Design the piece that carries a Doppler log, looking straight down, in a flooded section of an underwater vehicle. The log weighs 1.3 kg in air. Datum: the hull's axis, and the log's centreline along it.

- The log's flat top is 38 mm above the axis. It has four M5 threads, 13 mm deep, 28 mm apart along the hull and 44 mm across.
- Two round bars, 12.7 mm across, run lengthwise 52 mm above the axis and 52 mm to either side.
- The upper fairing is 192 mm across inside. It offers four M4 screws, 14.5 mm ahead of and behind the centreline, 63 degrees above horizontal on both sides.
- The log's plug stands on its top, 34 mm aft of the centreline. Its 5 mm cable must run forward over the log and back again.
- The piece must slide onto the bars from one end, and may be 60 mm long.

Salt water; ten a year.

The bars locate the log, and the fairing only has to stop it sliding along them. One block can do both jobs. I mill it from acetal plate, which does not corrode against the metal bars and slides on them without grease. Ten a year do not justify tooling.

The block is 50 mm long and 156 mm wide, and its top follows the fairing's 96 mm radius. The bars pass through 13 mm holes, with at least 7.5 mm of material under them. Four M4 threads in the curved top, 14 mm deep, take the fairing's screws.

The log hangs under a floor 14 mm thick on four M5 screws. With 25 mm screws, 11 mm of thread engages in the log. Above the floor a notch 64 mm wide is open to the top. It gives access to the screws and room for the cable's run forward and back. Its lower corners have a 5 mm radius, which keeps the floor flat to 27 mm from the middle and still takes a 10 mm cutter. The 8.5 mm screw heads reach 26.25 mm. A 7 mm radius would suit a stouter cutter, but the floor would be flat only to 25 mm, and the heads' outer edges would ride 0.1 mm up the radius.

CAD program (CadQuery, mm):

```python
"""Log hanger."""

import cadquery as cq

HULL_R = 100
SKIN = 4
SEAT_R = HULL_R - SKIN
TIE_AT, TIE_D = 52, 12.7
LOG_TOP = 38
HANGER_L, HANGER_NOTCH, HANGER_FLOOR = 50, 32, 52
HANGER_SCREW_X, HANGER_ANGLE, LOG_SCREWS = 14.5, 63, (14, 22)

PITCH = {2: 0.4, 2.5: 0.45, 3: 0.5, 4: 0.7, 5: 0.8, 6: 1, 8: 1.25, 10: 1.5}
CLEAR = {2: 2.4, 3: 3.4, 4: 4.5, 5: 5.5, 6: 6.6}


def both_sides(angles):
    return [a for angle in angles for a in (angle, 180 - angle)]


def radial(tool, x, angle, r):
    """A place on the hull whose Z points outward."""
    return tool.translate((x, 0, r)).rotate((0, 0, 0), (1, 0, 0), 90 - angle)


def tapped(size, thread, spare=3):
    r = round(size - PITCH[size], 1) / 2
    depth = thread + spare * PITCH[size]
    section = [
        (0, 1),
        (size / 2, 1),
        (size / 2, -thread),
        (r, -thread),
        (r, -depth),
        (0, -depth - 0.6 * r),
    ]
    return cq.Workplane("XZ").polyline(section).close().revolve(360, (0, 0), (0, 1))


HANGER_HALF, HANGER_CORNER = 78, 5  # the corners stay clear of the log screws' heads


def make_log_hanger():
    block = cq.Workplane("XY", origin=(0, 0, LOG_TOP)).box(
        HANGER_L, 2 * HANGER_HALF, HULL_R, centered=(True, True, False)
    )
    notch = (
        cq.Workplane("XY", origin=(0, 0, HANGER_FLOOR))
        .box(HANGER_L, 2 * HANGER_NOTCH, HULL_R, centered=(True, True, False))
        .edges("|X")
        .fillet(HANGER_CORNER)
    )
    hanger = (
        cq.Workplane("YZ")
        .circle(SEAT_R)
        .extrude(HANGER_L / 2, both=True)
        .intersect(block)
        .cut(notch)
    )

    hanger = (
        hanger.copyWorkplane(cq.Workplane("YZ", origin=(HANGER_L / 2, 0, 0)))
        .pushPoints([(-TIE_AT, TIE_AT), (TIE_AT, TIE_AT)])
        .hole(TIE_D + 0.3)
        .copyWorkplane(cq.Workplane("XY", origin=(0, 0, HANGER_FLOOR)))
        .rarray(2 * LOG_SCREWS[0], 2 * LOG_SCREWS[1], 2, 2)
        .hole(CLEAR[5])
    )

    bit = tapped(4, 14)
    for x in (-HANGER_SCREW_X, HANGER_SCREW_X):
        for angle in both_sides([HANGER_ANGLE]):
            hanger = hanger.cut(radial(bit, x, angle, SEAT_R))
    return hanger


result = make_log_hanger()
```
